Three planet gears of a small gearbox turn on pins that stand in a carrier at one end only. This part joins the free ends and keeps the gears from sliding off.

Datum: gearbox axis; z 0 at the motor's joint face.
- Pins: three, hardened, 4 mm m6, evenly spaced at 12 mm radius, reaching from the carrier down to z 1.6.
- Planet gears end at z 4.2.
- A rotor hub 13 mm across turns inside, at another speed. The rotor's floor is at z 0.7.
- Motor windings begin at 54.8 mm diameter.
- Each gear pushes its pin sideways with 350 N at peak, not always equally.
- The ring must stay on the pins without screws.
- Grease, -20 to +50 °C; 600 a year.

All three pins are pushed the same way round, so a loose ring can't take their torque. What it can do is hold the free ends at equal spacing, so that an overloaded pin leans on the other two.

That asks for a tight fit. The holes are 3.98 mm, which gives 0.024 to 0.032 mm of interference on an m6 pin and also keeps the ring in place. C45 steel holds such a fit, and 2 mm of thickness lies between the gears and the rotor's floor with room on both sides.

The 14 mm bore clears the rotor hub by 0.5 mm all round. With 34 mm outside, 3 mm of metal is left on each side of every hole.

The blank is laser cut. A laser can't hold the pin fit, so the holes are drilled and reamed in a jig.

CAD program (build123d, mm):

```python
"""Carrier ring. Drawn from its own face toward the rotor's floor, z 0 here; in the gearbox it sits at z 2 to 4."""

from functools import cache
from build123d import *

FINE_MODULE = 0.5
SUN_TEETH = 17
PLANET_TEETH = 31
ORBIT = FINE_MODULE * (SUN_TEETH + PLANET_TEETH) / 2
CARRIER_RING, PIN_HOLE = (14, 34, 2), 3.98  # bore, outside, thickness
CUT = Mode.SUBTRACT


@cache
def make_carrier_ring():
    with BuildPart() as plate:
        with BuildSketch():
            Circle(CARRIER_RING[1] / 2)
            Circle(CARRIER_RING[0] / 2, mode=CUT)
            with PolarLocations(ORBIT, 3):
                Circle(PIN_HOLE / 2, mode=CUT)
        extrude(amount=CARRIER_RING[2])
    return plate.part


result = make_carrier_ring()
```
